This part closes a bottle by pulling a separate port piece down onto its rim. The port piece carries two tubes and must not turn with it.

Heights are from the bottle's rim, upward positive:
- Neck: 38-430 thread, 37.4 mm nominal, 1.2 mm deep, pitch 4.23 mm, from -19.3 to -8.7 mm. Above it, from -7.2 mm to the rim, the neck is plain and 34 mm across.
- Port piece: a 34.6 mm flange whose upper edge lies at +2.7 mm when closed, rising 0.2 mm toward a 25 mm boss. The boss passes up through your part. A bead on it, 26.2 mm across, begins at +4.9 mm and must lift the port piece on opening.
- The port piece enters from below, past your thread.

Hands close it with about 3 N m, perhaps in wet gloves. The closed bottle must drop into a 46 mm square pocket. Expect gamma irradiation and ethanol wipes. Quantity: 20,000 a year.

The ring has to pull down without gripping the port piece. It therefore has a 25.4 mm hole round the 25 mm boss, and a shallow conical ceiling that presses only on the flange. The top is 2 mm thick and fits between flange and bead. The bead is 0.4 mm larger than the hole on each side, so it snaps through once and then lifts with the ring.

Medical polypropylene gives enough for that snap and takes irradiation in a stabilised grade. The part is injection moulded. Its bore is drawn plain at 37.4 mm, and the unscrewing core that forms the thread must add play on the neck. The 35 mm thread crest still lets the 34.6 mm flange through.

The skirt tapers from 43.3 to 42 mm for draft and clears the pocket. Thirty flutes, 0.65 mm deep, give gloved fingers a hold; they follow the taper and leave about 2 mm of wall.

CAD program (CadQuery, mm):

```python
"""Cap ring. z = 0 is its lower edge, 23.8 mm below the bottle's rim when closed; THREAD_Z, THREAD_TOP and CAP_Z are heights above the bottle's foot."""

from math import cos, pi, sin, sqrt
import cadquery as cq

NECK_D, NECK_PITCH, NECK_TURNS = 37.4, 4.23, 2.5
THREAD_Z = 72
THREAD_TOP = THREAD_Z + NECK_TURNS * NECK_PITCH
CAP_D, CAP_TOP_D, CAP_H, CAP_Z, CEILING = 43.3, 42, 28.5, 67.5, 2
BAND, FLUTES, FLUTE_R, FLUTE_DEPTH = 9, 30, 2.8, 0.65
BOSS_D = 25
PLAY = 0.2
FLANGE_D = 34.6
SEAT_CONE = 0.2

hole, seat, thread, ceiling = BOSS_D / 2 + PLAY, FLANGE_D / 2 + PLAY, NECK_D / 2, CAP_H - CEILING
start, end = THREAD_Z - CAP_Z, THREAD_TOP - CAP_Z + 1.5
skirt = [(CAP_D / 2, 0), (CAP_TOP_D / 2, CAP_H)]
shoulder = [(hole, CAP_H), (hole, ceiling + SEAT_CONE), (seat, ceiling)]
bore = [(seat + 0.2, end + 1.5), (thread, end), (thread, start), (thread + 0.3, start - 0.5), (thread + 0.5, 0)]
ring = (
    cq.Workplane("XZ")
    .polyline(skirt + shoulder + bore)
    .close()
    .revolve(360, (0, 0, 0), (0, 1, 0))
)

# Grip flutes above the plain band, parallel to the drafted skirt
lean = (CAP_D - CAP_TOP_D) / 2 / CAP_H
flute_x = CAP_D / 2 - lean * BAND + FLUTE_R - FLUTE_DEPTH


def flute_corner(radius):
    """The point where a flute's circle meets the next one, on the skirt's side."""
    half = pi / FLUTES
    reach = flute_x * cos(half) - sqrt(radius**2 - (flute_x * sin(half)) ** 2)
    return reach * cos(half), reach * sin(half)


top_r = FLUTE_R + lean * CAP_H
x0, y0 = flute_corner(FLUTE_R)
x1, y1 = flute_corner(top_r)
flute = (
    cq.Workplane("XY", origin=(0, 0, BAND))
    .moveTo(x0, -y0)
    .threePointArc((flute_x - FLUTE_R, 0), (x0, y0))
    .close()
    .workplane(offset=CAP_H)
    .moveTo(x1, -y1)
    .threePointArc((flute_x - top_r, 0), (x1, y1))
    .close()
    .loft(ruled=True)
)
for i in range(FLUTES):
    ring = ring.cut(flute.rotate((0, 0, 0), (0, 0, 1), i * 360 / FLUTES))

result = ring
```
